Two guide posts stand in a flat sheet-metal case, and a jerk on the tether tries to tip them; this part ties their tops to the case's 1.2 mm lid, two parts a year. From the midpoint between them the posts stand 45 mm fore and aft, with necks 36 mm across above a 38 mm shoulder that lies 4 mm below the lid. The tie sees about 2 kN fore and aft. Leads pass at 13 mm forward, ±10 mm sideways, through grommets in the lid whose lips, 14.5 mm across, stand 1.2 mm below it, and an M5 × 0.5 limit switch looks up from 10 mm behind the midpoint. At ±58 mm sideways a flange 30 mm across turns, and its screw heads reach the shoulder's height.

The load lies in the plane of the lid, so a flat plate is enough. It fills the 4 mm between shoulder and lid and so rests on the posts and bears on the lid at once.

It is 142 × 62 mm in aluminium 6061-T6. Beside a post's 36.2 mm hole 25.8 mm of width remain, so the full 2 kN gives 2,000 / (25.8 × 4) = 19 MPa. The width leaves 12 mm to the turning flanges.

A thin lid tears at single screws, so six M4 threads in two rows spread the force to about 330 N each. The holes have only 0.2 mm of play on the necks, because slack there would let the posts tip before the lid helps.

Two 16 mm holes pass the leads, and the limit switch has its own fine thread. The plate is laser-cut, tumbled and tapped in a jig.

The part in build123d (millimetres):

```python
"""Post yoke. Ties the posts' tops to the shell, so that tray and shell take the tether's pitching moment as one box.
The midpoint between the posts lies at x = -92, y = 0; x runs forward, and z = 0 is the plate's underside."""

import math
from build123d import *

LIFT_X = -92
GUIDE_X = 45
POST_NECK = 36
YOKE = (142, 62, 4)
DOCK_LEADS = (-79, 10)


def ring(pcd, count, start=0):
    return [(pcd / 2 * math.cos(a), pcd / 2 * math.sin(a)) for a in (math.radians(start + 360 * k / count) for k in range(count))]


def corners(length, width, x=0, y=0):
    return [(x + i * length / 2, y + j * width / 2) for i in (-1, 1) for j in (-1, 1)]


def both(points):
    """Each point and its twin on the other side."""
    return [(x, side * y) for x, y in points for side in (-1, 1)]


def moved(points, by):
    return [(x + by[0], y + by[1]) for x, y in points]


def up(points, z):
    return [Pos(x, y, z) for x, y in points]


def outline(points, plane=Plane.XY):
    return Face(Wire.make_polygon([plane.from_local_coords(p) for p in points]))


def rounded(points, radius, plane=Plane.XY):
    face = outline(points, plane)
    return face.fillet_2d(radius, face.vertices())


def bore(places, profile):
    tool = Solid.revolve(outline(profile, Plane.XZ), 360, Axis.Z)
    add([tool.moved(place) for place in places], mode=Mode.SUBTRACT)


def drill(places, d, depth):
    bore(places, [(0, 0), (d / 2, 0), (d / 2, -depth), (0, -depth)])


def thread(places, d, depth):
    """Tapped right through."""
    bore(places, [(0, 0), (d / 2, 0), (d / 2, -depth), (0, -depth)])


def fine_thread(places, d, depth):
    """Tapped right through with a pitch of 0.5 mm."""
    bore(places, [(0, 0), (d / 2, 0), (d / 2, -depth), (0, -depth)])


def block(size, at=(0, 0, 0), radius=0, mode=Mode.ADD):
    """A box that stands on at, with rounded upright edges."""
    points = [corners(size[0], size[1], at[0], at[1])[k] for k in (0, 2, 3, 1)]
    plane = Plane.XY.offset(at[2])
    extrude(rounded(points, radius, plane) if radius else outline(points, plane), size[2], dir=(0, 0, 1), mode=mode)


GUIDE_POINTS = moved(ring(2 * GUIDE_X, 2), (LIFT_X, 0))
UP_LIMIT_AT = (LIFT_X - 10, 0)
YOKE_HOLES = both([(LIFT_X + x, YOKE[1] / 2 - 7) for x in (-62, 0, 62)])

t = YOKE[2]
with BuildPart() as yoke:
    block(YOKE, (LIFT_X, 0, 0), 8)
    drill(up(GUIDE_POINTS, t), POST_NECK + 0.2, t)
    drill(up(both([DOCK_LEADS]), t), 16, t)
    thread(up(YOKE_HOLES, t), 4, t)
    fine_thread(up([UP_LIMIT_AT], t), 5, t)

result = yoke.part
```
